Soldering irons in our robot tool are set for depth by sliding the handle through a holder. I need the part that then grips the handle.

The handle is a polished stainless tube, 10 mm outside with a 1 mm wall. It runs through two holder walls whose inner faces are 11 mm apart, and your part lives between them. The walls take the thrust, so it needs to hold 30 N lengthwise and shouldn't rattle. Measured from the handle's axis, the holder's floor is 14.5 mm below, and a 3 mm pin runs parallel to the axis 16 mm above it, from wall to wall. Use that pin to stop your part turning. The technician reaches it from the side with a hex key. Don't dent the tube. 400 a year.

A ring that closes all round spreads the grip and spares the thin tube. It is milled from 11SMnPb30 and nickelled, 13 mm outside and 10.9 mm long, so only 0.1 mm of play remains between the walls. The bore is reamed to 10.03 mm and countersunk at both ends for the handle to enter.

Two ears rise to 16.5 mm with a 3.5 mm slit between them. The slit does two jobs: it lets the ring close, and it straddles the 3 mm pin, which keeps the clamp upright.

One M3 screw crosses the ears 9 mm above the axis, through a clear hole on one side into 3.25 mm of steel thread on the other. At μ = 0.15, 30 N needs about 100 N on each side of the tube. The ears are only 6 mm long; the rest stays a plain, flexible ring.

The part in CadQuery (millimetres):

```python
"""Iron clamp. Its origin is on the iron's axis, midway between the holder's walls."""

import cadquery as cq

CLEAR = {2.5: 2.9, 3: 3.4}  # clearance holes
LEAD_IN = 0.3
SLIP = 0.03  # a reamer so much over size takes stock shaft, tube or dowel

HOLDER_L = 21
HOLDER_WALL = 5
HOLDER_GAP = HOLDER_L - 2 * HOLDER_WALL
CLAMP_D, CLAMP_L, CLAMP_SLIT = 13, HOLDER_GAP - 0.1, 3.5
EAR_W, EAR_L, EAR_TOP, EAR_BLEND, CLAMP_SCREW_H = 10, 6, 16.5, 3.5, 9
CLAMP_SCREW_Y = (EAR_L - CLAMP_L) / 2
HANDLE_D = 10

ears = (
    cq.Workplane("XZ", origin=(0, -CLAMP_L / 2, 0))
    .center(0, EAR_TOP / 2)
    .rect(EAR_W, EAR_TOP)
    .extrude(-EAR_L)
)
clamp = (
    cq.Workplane("XZ", origin=(0, -CLAMP_L / 2, 0))
    .circle(CLAMP_D / 2)
    .extrude(-EAR_L)
    .union(ears)
)
clamp = clamp.edges("|Y").edges(">>Z[-2]").fillet(EAR_BLEND)
clamp = clamp.edges("|Y").edges(">Z").fillet(1.5)

barrel = (
    cq.Workplane("XZ", origin=(0, EAR_L - CLAMP_L / 2, 0))
    .circle(CLAMP_D / 2)
    .extrude(EAR_L - CLAMP_L)
)
bore = cq.Workplane("XZ").circle((HANDLE_D + SLIP) / 2).extrude(CLAMP_L, both=True)
clamp = (
    clamp.union(barrel)
    .cut(bore)
    .edges("%CIRCLE")
    .filter(lambda e: abs(e.radius() - (HANDLE_D + SLIP) / 2) < 1e-4)
    .chamfer(LEAD_IN)
)

clamp = clamp.cut(
    cq.Workplane("XY").box(CLAMP_SLIT, CLAMP_L, EAR_TOP, centered=(True, True, False))
)
for side, d in ((-1, CLEAR[3]), (1, 3)):
    clamp = clamp.cut(
        cq.Workplane("YZ", origin=(0, CLAMP_SCREW_Y, CLAMP_SCREW_H))
        .circle(d / 2)
        .extrude(side * EAR_W)
    )

result = clamp
```
